Eight sprung fingers side by side share the 1600 A of one breaker pole. Design one finger.

- Datum: the centre of its pivot. This is a 12.7 mm round socket along the row, open below through a mouth 10.6 mm wide, 3.5 mm under the centre. The current passes here.
- Pitch in the row: 8.2 mm.
- A contact tip, 7.9 wide, 18 high and 4 mm thick, has its back 6.3 mm ahead of the datum and its middle 33 mm below. Closing pushes it back 4 mm.
- A spring of 7 mm diameter presses forward, 16.5 mm below the datum, with its front end 7.5 mm behind it. It gives 150 N when closed.
- When open, the finger rests against an edge 3 mm behind the datum and 51 to 53 mm below.
- A wall stands 16 mm behind.
- A fault's peak, 12 kA per finger, repels the tip with an estimated 52 N.
- 9,600 a year.

The finger must pass 200 A through a joint that also turns, so its heel is a round of 12.5 mm in the 12.7 mm socket. The heel is wider than the mouth and cannot drop out; it is slid in from the side.

Below it the neck is 8.6 mm wide, 1 mm clear of the mouth on each side, which allows the 7° swing of a 4 mm wipe. Strip of 7.94 mm nearly fills the pitch and leaves 0.26 mm between fingers. The neck then has 68 mm², or 200/68 = 2.9 A/mm².

The spring stands midway between heel and tip, so each gets 75 N, more than the 52 N of repulsion. A notch 1.5 mm deep in the back keeps it in place. The toe reaches 55 mm down and stops the finger on the edge when the breaker is open.

All this is one flat outline, and 9,600 a year pay for a blanking die. Blanking leaves part of so thick an edge torn and tapered, so a second die shaves the heel and the tip's seat smooth and square. Copper is chosen for conduction, and is silvered after the tip is brazed on.

The model, in OpenSCAD:

```openscad
// Main finger. Its round heel carries the current. It lies only 10 behind the tip's face, so the tip rolls on the bridge, the moving contact that closes on it, and cannot stub.

$fn = 96;

PLATE_5 = 7.94;
LOWER_Z = 338;
HINGE = [-130, LOWER_Z];
BRIDGE_U = 38;
BRIDGE_W = 118;
BRIDGE_T = 12.7;
FACING_T = 3;
FINGER_PIVOT = [-70, 489];
FINGER_T = PLATE_5;
WIPE = 4;
TIP_T = 4;
HEEL_D = 12.5;
FINGER_NECK = 8.6;
FINGER_BACK = -61;
FINGER_TOE = [-67, 434];
CONTACT_Z = LOWER_Z + BRIDGE_W;
FINGER_SEAT_Y = HINGE[0] + BRIDGE_U + BRIDGE_T + FACING_T - WIPE + TIP_T;
HEAD_STEP = [-54, 485.5];
MAIN_SPRING_Y = [-62.5, -41.5];
MAIN_SPRING_Z = (FINGER_PIVOT[1] + CONTACT_Z) / 2;
MAIN_POCKET_D = 7.2;
CORNER_R = 2;

front = FINGER_PIVOT[0] - FINGER_NECK / 2;
back = FINGER_PIVOT[0] + FINGER_NECK / 2;
toe = FINGER_TOE[0];
low = FINGER_TOE[1];
neck = FINGER_PIVOT[1] - 7;
shoulder = MAIN_SPRING_Z + 6;

module round_outer(r) {
    offset(r = r) offset(delta = -r) children();
}

module round_inner(r) {
    offset(r = -r) offset(delta = r) children();
}

module oblong(u, v, radius) {
    round_outer(radius)
        translate([u[0], v[0]])
            square([u[1] - u[0], v[1] - v[0]]);
}

// Side view: y to the right, z up
module finger_profile() {
    difference() {
        union() {
            round_inner(CORNER_R) round_outer(CORNER_R)
                polygon([
                    [front, FINGER_PIVOT[1]],
                    [front, neck],
                    [FINGER_SEAT_Y, shoulder],
                    [FINGER_SEAT_Y, CONTACT_Z - 11],
                    [toe, low + 7],
                    [toe, low],
                    [FINGER_BACK, low],
                    [FINGER_BACK, shoulder],
                    [back, neck],
                    [back, FINGER_PIVOT[1]]
                ]);
            // round heel
            translate(FINGER_PIVOT) circle(d = HEEL_D);
        }
        // spring pocket
        oblong([MAIN_SPRING_Y[0], HEAD_STEP[0]],
               [MAIN_SPRING_Z - (MAIN_POCKET_D + 1) / 2, MAIN_SPRING_Z + (MAIN_POCKET_D + 1) / 2],
               0.5);
    }
}

// The heel's centre is the origin
rotate([90, 0, 90])
    linear_extrude(height = FINGER_T, center = true)
        translate(-FINGER_PIVOT)
            finger_profile();
```
